- Upper plate of a drone's battery tray. It spreads two packs' seat and carries an adjustable stop at each end. One an aircraft, 200 a year.
- Datum: tray centre, y along the packs.
- It lies on a metal base plate that ends at y = ±54. Four M3 screws go down through both at (±13.5, ±13.5).
- A rubber pad, 136 × 40, is bonded on top across the centre and carries the packs; nothing may stand up under it.
- The stops are 74 mm wide and held by M3 screws at x = -32, 0 and 32, y = ±100. A key must reach these from below.
- The packs, 2.7 kg together, can push on one stop with 26 N, about 13 mm above the deck's top face.
- Every gram counts.

The metal base already carries the packs' weight, so the deck only has to seat the pad and reach out to the stops. That asks for a light sheet: 2.5 mm phenolic laminate, routed and drilled, with no tooling.

The outline follows the three jobs. It is 136 × 40 under the pad, 40 mm wide along the necks, and 76 mm wide under the stops, 228 mm long in all. The ends stand clear of the base, so a key reaches the stop screws from underneath.

The neck is weakest at the base's edge, where two slots leave 24 mm of width. Packs pushing on the stop give 26 N × 14.25 mm = 370 N mm about the deck's mid-plane; over a modulus of 25 mm³ that is 15 MPa, modest for this laminate. Further windows lighten the middle and the ends.

The four centre screws are countersunk, because the pad lies over them.

The part in CadQuery (millimetres):

```python
"""Tray deck."""

import cadquery as cq

PLATE_T = 2.5
ADAPTER_SCREWS = [(x, y) for x in (-13.5, 13.5) for y in (-13.5, 13.5)]
STOP_SCREWS = (-32, 0, 32)
STOP_Y = 100
CLEAR = {2: 2.4, 2.5: 2.9, 3: 3.4, 4: 4.5}


def outline(points, r):
    """A polygon with rounded corners."""
    return cq.Sketch().polygon([*points, points[0]]).vertices().fillet(r)


def window(width, height, r):
    return cq.Sketch().rect(width, height).vertices().fillet(r)


def both_sides(points):
    """A half outline and its mirror image across the first axis."""
    return [*points, *[(u, -v) for u, v in points[::-1] if v]]


quarter = [(68, 20), (20, 20), (20, 58), (38, 66), (38, 114)]
plate = (
    cq.Workplane("XY")
    .placeSketch(outline(both_sides([*quarter, *[(-x, y) for x, y in quarter[::-1]]]), 4))
    .extrude(PLATE_T)
)
plate = (
    plate.faces(">Z").workplane(origin=(0, 0, 0))
    .rarray(16, 88, 2, 2)
    .slot2D(40, 8, 90)
    .cutThruAll()
    .faces(">Z").workplane(origin=(0, 0, 0))
    .rarray(32, 158, 2, 2)
    .placeSketch(window(24, 20, 4))
    .cutThruAll()
    .faces(">Z").workplane(origin=(0, 0, 0))
    .pushPoints([(-44, 0), (44, 0)])
    .placeSketch(window(34, 24, 4))
    .cutThruAll()
)

# For ISO 10642 M3.
plate = (
    plate.faces(">Z").workplane(origin=(0, 0, 0))
    .pushPoints(ADAPTER_SCREWS)
    .cskHole(CLEAR[3], CLEAR[3] + 2 * 1.7, 90)
)
plate = (
    plate.faces(">Z").workplane(origin=(0, 0, 0))
    .pushPoints([(x, side * STOP_Y) for x in STOP_SCREWS for side in (-1, 1)])
    .hole(CLEAR[3])
)

result = plate
```
